Four wires in a terminal block are joined by this conductor, which carries 32 A, and 480 A for 1 s, in a space 5.6 mm wide, measured from the block's open face. Wires, heel holes, plastic legs and bridge tongues are all centred 3.1 mm from that face. From the block's middle and the rail's back, wires of up to 2.8 mm enter level from both ends and are pressed up by springs against faces at 25.8 mm (11.4 mm out) and 36.3 mm (20.7 mm out), and each must stop 4.5 mm inward of those points, where the spring's 0.35 mm thick heel, with a 1.8 mm hole 3.1 mm below the face, must be fastened without welding. At each point two plastic legs, 4.6 mm wide and 3.65 mm apart, pass down beside the wire, the inner edge of one carrying a 0.5 mm key; plug-in bridge tongues need 2.2 x 2 mm openings at -2.4 and 1 mm, a 2.3 mm test plug that comes down at -25.1 mm must meet the conductor, and 1.12 million are needed a year.

One strip bent into a stepped U gives four shelves and four wire stops without a joint. It is ETP copper, 1.2 x 5.4 mm, stamped and bent from strip of its own width, then tinned.

Notches let the plastic legs pass and leave a neck 3.5 mm wide, or 4.2 mm². Beside each 2.2 x 2 mm bridge window 4.1 mm² remains. At 480 A that is 118 A/mm², a rise of about 70 K in 1 s.

On each riser a 1.7 mm stud is half-sheared out of the copper, goes through the spring's heel and is headed to 2.4 mm. The clamping force then closes within metal.

A small pad, embossed 0.15 mm out of each shelf, concentrates the contact. The outer ends turn up at 25° to guide the wire under the shelf. Inside bend radii are 1 mm, and the studs sit clear of the bends.

The part in build123d (millimetres):

```python
"""Current bar. x runs from the block's middle, y from its open face, z up from the rail's back."""

from math import radians, tan
from build123d import *

PITCH = 6.2
MID = PITCH / 2
LOWER, UPPER = (11.4, 25.8), (20.7, 36.3)
CLAMPS = [(side, x, z) for side in (1, -1) for x, z in (LOWER, UPPER)]
RISER = -4.5  # the wire's stop
BAR_T, BAR_FRONT, BAR_BACK, BAR_FLOOR, BAR_END = 1.2, 0.2, 5.6, 18.4, 25.2
BAR_R = 1
TIP_L, TIP_SLOPE = 1.8, 25  # the ends turn up to lead the wire in, and the left one meets the test plug
NECK_W, NECK_HALF = 3.5, 2.5  # 4.2 mm2 between the button's legs
RIDGE_X, RIDGE, RIDGE_H = -1.45, (1.35, 1.35), 0.15  # the contact pad, over the tongue's edge on a 4 mm2 wire
STUD_D, STUD_H, STUD_HEAD_D, STUD_HEAD_H = 1.7, 0.72, 2.4, 0.16
STUD_Z = -3.1  # clear of the bends
BRIDGE_WINDOW = (2.2, 2)  # for the forked, sprung tongue of a plug-in bridge; 4.1 mm2 stay beside it
BRIDGE_SPACING = 3.4  # clear of the bends
SPRING_T = 0.35
HEEL_HOLE_D = STUD_D + 0.1
KEY_W = 0.5
CHANNEL_X = -0.7
BRIDGE_XS = [CHANNEL_X + side * BRIDGE_SPACING / 2 for side in (-1, 1)]
ON_FACE = (Align.CENTER, Align.CENTER, Align.MIN)


def mirrored(corners):
    return [(-x, *rest) for x, *rest in reversed(corners)]


def box(x0, z0, x1, z1, r=0.2):
    return [(x0, z0, r), (x1, z0, r), (x1, z1, r), (x0, z1, r)]


def profile(corners):
    with BuildSketch() as sketch:
        with BuildLine():
            FilletPolyline([corner[:2] for corner in corners], radius=[(*corner, 0)[2] for corner in corners], close=True)
        make_face()
    return sketch.sketch


def bent_section(half, thickness, radius):
    """A symmetric bent strip, from the corners of the right half of its middle line."""
    with BuildSketch() as section:
        with BuildLine():
            FilletPolyline(mirrored(half) + half, radius=radius + thickness / 2)
        trace(line_width=thickness)
    return section.sketch


def bar_corners():
    (x0, z0), (x1, z1), h = LOWER, UPPER, BAR_T / 2
    return [(x0 + RISER - h, BAR_FLOOR + h), (x0 + RISER - h, z0 + h), (x1 + RISER - h, z0 + h), (x1 + RISER - h, z1 + h),
            (BAR_END - TIP_L, z1 + h), (BAR_END, z1 + h + TIP_L * tan(radians(TIP_SLOPE)))]


def bar_notches(x):
    """Room for the legs of the button at x, seen from above; at the upper clamp it runs out at the bar's end."""
    to = NECK_HALF if x == LOWER[0] else BAR_END - x + 1
    return [box(-NECK_HALF, -1, to, MID - NECK_W / 2), box(-NECK_HALF - KEY_W, MID + NECK_W / 2, to, PITCH + 1)]


riveted = True

with BuildPart() as bar:
    extrude(Plane.XZ.offset(-BAR_FRONT) * bent_section(bar_corners(), BAR_T, BAR_R), BAR_BACK - BAR_FRONT, dir=(0, 1, 0))
    for side, x, z in CLAMPS:
        with BuildSketch(Plane.XY.offset(z)):
            add([profile([(side * (x + u), *rest) for u, *rest in notch]) for notch in bar_notches(x)])
        extrude(amount=2 * BAR_T, mode=Mode.SUBTRACT)
        for height, mode in ((z, Mode.ADD), (z + BAR_T, Mode.SUBTRACT)):
            with BuildSketch(Plane((side * (x + RIDGE_X), MID, height), x_dir=(1, 0, 0), z_dir=(0, 0, -1))):
                Rectangle(*(size + 2 * RIDGE_H for size in RIDGE))
            extrude(amount=RIDGE_H, taper=45, mode=mode)
        # A half-sheared stud is riveted over the spring's heel, so the clamp's force stays within metal.
        with Locations(Plane((side * (x + RISER), MID, z + STUD_Z), z_dir=(side, 0, 0))):
            with Locations((0, 0, -BAR_T)):
                Cylinder(STUD_D / 2, STUD_H, align=ON_FACE, mode=Mode.SUBTRACT)
            if riveted:
                Cylinder(HEEL_HOLE_D / 2, SPRING_T, align=ON_FACE)
                with Locations((0, 0, SPRING_T)):
                    Cylinder(STUD_HEAD_D / 2, STUD_HEAD_H, align=ON_FACE)
            else:
                Cylinder(STUD_D / 2, STUD_H, align=ON_FACE)
    with BuildSketch(Plane.XY.offset(BAR_FLOOR)):
        with Locations([(x, MID) for x in BRIDGE_XS]):
            RectangleRounded(*BRIDGE_WINDOW, 0.2)
    extrude(amount=BAR_T, mode=Mode.SUBTRACT)

result = bar.part
```
